Design the piece that joins a servo's output to the lifting arm of a classroom robot. Depths run from the arm's mounting face towards the servo.

- Servo output: 25-tooth spline, 5.9 across, from 5.5 to 9.5 deep, with an M3 thread in its end. The servo's boss begins at 10.0 and its case at 12.7.
- Screw: M3, head 5.6 across and 2.4 high.
- Arm: 1.5 mm sheet with two 4 mm holes, 16 to one side of the axis and 8 above and below it.
- A lead passes about 1.3 in front of the mounting face, so nothing may stand proud near the axis.

The servo works at about 0.07 N m but can stall at 1.3 N m when a pupil blocks the arm. Pupils should be able to refit the arm a quarter turn round. Indoors, 5,000 a year.

At stall the spline is the critical place: 1.3 N m at 2.8 mm radius is 460 N, over 25 teeth × 4 mm × 0.25 mm = 25 mm², or 18 MPa. PA6 bears that and is tough enough for knocks. Injection moulding forms the teeth at no extra work.

The disc is 44 across with a 2.5 mm web, and a rim 4 deep stiffens its edge. Twelve 4 mm holes lie in four rows of three, 16 from the axis at 8 mm pitch. The pattern repeats every quarter turn, so the arm fits in four positions.

The hub is 9.6 across at its foot, which leaves about 1.7 mm of wall round the spline, and ends 0.5 short of the servo's boss. The screw's seat lies 3.5 deep, so its head stays 1.1 below the face, over 2 mm of nylon. A small flat on the edge is where the gate is trimmed.

The model, in CadQuery:

```python
"""Lift disc."""

import math
import cadquery as cq

PITCH, HOLE = 8, 4
LIFT_SPLINE = (5.9, 25)
DISC_WEB = 2.5
LIFT_DISC_D, LIFT_DISC_RIM, LIFT_DISC_FLAT, LIFT_HUB = 44, 4, 66, (9.6, 9.5)
LIFT_SEAT = (3.5, 5.5)
DRAFT = 1


def spline(size, z, height, play=0):
    d, teeth = size
    radii = [(d + play) / 2 - 0.25 * (k % 2) for k in range(2 * teeth)]
    points = [(r * math.cos(math.pi * k / teeth), r * math.sin(math.pi * k / teeth)) for k, r in enumerate(radii)]
    return cq.Workplane("XY", origin=(0, 0, z)).polyline(points).close().extrude(height)


r = LIFT_DISC_D / 2
hub_d, hub_end = LIFT_HUB
head, screw = 6.2, 3.2
slope = math.tan(math.radians(DRAFT))

# disc, rim and hub, with the seat and bore of the screw
part = (
    cq.Workplane("XZ")
    .polyline([
        (head / 2, 0),
        (r, 0),
        (r - 0.1, -LIFT_DISC_RIM),
        (r - 1.7, -LIFT_DISC_RIM),
        (r - 1.8, -DISC_WEB),
        (hub_d / 2, -DISC_WEB),
        (hub_d / 2 - (hub_end - DISC_WEB) * slope, -hub_end),
        (screw / 2, -hub_end),
        (screw / 2, -LIFT_SEAT[0]),
        (head / 2 - LIFT_SEAT[0] * slope, -LIFT_SEAT[0]),
    ])
    .close()
    .revolve(360, (0, 0), (0, 1))
)
part = part.cut(spline(LIFT_SPLINE, -hub_end, hub_end - LIFT_SEAT[1], 0.04))

# three holes on each of the four sides
side = [(x, y) for x in (-2 * PITCH, 2 * PITCH) for y in (-PITCH, 0, PITCH)]
holes = (
    cq.Workplane("XY")
    .pushPoints(side + [(y, x) for x, y in side])
    .circle(HOLE / 2)
    .extrude(-hub_end)
)
part = part.cut(holes)

# the flat where the gate is trimmed
flat = (
    cq.Workplane("XY")
    .box(0.6, r, 2 * LIFT_DISC_RIM)
    .translate((r, 0, 0))
    .rotate((0, 0, 0), (0, 0, 1), LIFT_DISC_FLAT)
)
result = part.cut(flat)
```
